Three of these screws carry the work spindle of a wafer grinder and set its tilt, so 120 are needed a year for 40 machines. They stand at 120° on a 330 mm circle; measured up from the bed's face, the spindle's flange lies from 5 to 40 mm with a through thread M20 × 1.5, the bed below has a thread M14 × 1.25, 27 mm deep, and a cover plate starts at 70 mm with an M20 × 1.5 hole over each screw, through which a socket must reach it. Each screw moves the flange 0.3 mm either way, finely enough to set the edge of a 200 mm wafer to 1 µm, while springs beside it pull the flange toward the bed with 3 kN and grinding adds up to 500 N, in a dry space at 20 to 25 °C.

A micron at the wafer's edge needs a much finer lift than one thread gives. Here both threads work against each other: a turn lifts the flange 1.5 − 1.25 = 0.25 mm. The wafer's edge is 100 mm from the axis, and a jack 247.5 mm from the line through the other two, so 3.6° of turn moves the edge 1 µm. The springs hold all flanks on one side, which takes out the play and saves a lock nut.

The M14 foot is the lower one, so it passes through the flange's thread from above. It sits 22 mm deep in the bed, and the shoulder stays 3 mm clear, enough for the 1.5 mm that the screw sinks at full setting. The hexagon is 12 mm across flats, because that socket still passes the plate's hole.

The weakest section is the 11.5 mm undercut: 3,500 N / 104 mm² = 34 MPa. The screw is turned from 42CrMo4 with both threads cut in one holding, so they share an axis, and blackened.

CAD program (build123d, mm):

```python
"""Jack screw, foot down: z = 0 is the foot's lower end, 22 mm under the bed's face."""

from build123d import *

JACK_THREAD, JACK_FOOT = (20, 1.5), (14, 1.25)  # in the flange and in the bed: a turn lifts 0.25, and 3.6 degrees move the wafer's edge 1 micron
JACK_STEPS = [(JACK_FOOT[0], 25, 2.5), (JACK_THREAD[0], 39, 0), (13.5, 10, 0)]
JACK_FLATS = 12


def shaft_section(steps, start=0):
    """Half section of a shaft: chamfered shoulders, and a round undercut where a seat or thread runs out toward the flange."""
    sizes, flange = [0, *(step[0] for step in steps), 0], steps.index(max(steps))
    points, undercuts, z = [(0, start)], [], start
    for k, (diameter, length, undercut) in enumerate(steps):
        r, below, above, edge = diameter / 2, sizes[k], sizes[k + 2], 1.5 if undercut > 2 else 0.5
        points += [(r - edge, z), (r, z + edge)] if diameter > below + 4 else [(r, z)]
        points += [(r, z + length - edge), (r - edge, z + length)] if diameter > above + 4 else [(r, z + length)]
        inset = undercut / 2 * (max(below, above) > diameter + 4)
        undercuts += [(r, z + length - inset if k < flange else z + inset, undercut)] * bool(undercut)
        z += length
    with BuildSketch(Plane.XZ) as section:
        Polygon(*points, (0, z), align=None)
        for r, z, undercut in undercuts:
            with Locations((r, z)):
                Circle(undercut / 2, mode=Mode.SUBTRACT)
    return section.sketch


corners, head, _ = JACK_STEPS[-1]
with BuildPart() as jack:
    revolve(shaft_section(JACK_STEPS), Axis.Z)
    with BuildSketch(Plane.XY.offset(sum(step[1] for step in JACK_STEPS))):
        Circle(corners)
        RegularPolygon(JACK_FLATS / 2, 6, major_radius=False, mode=Mode.SUBTRACT)
    extrude(amount=-head, mode=Mode.SUBTRACT)

result = jack.part
```
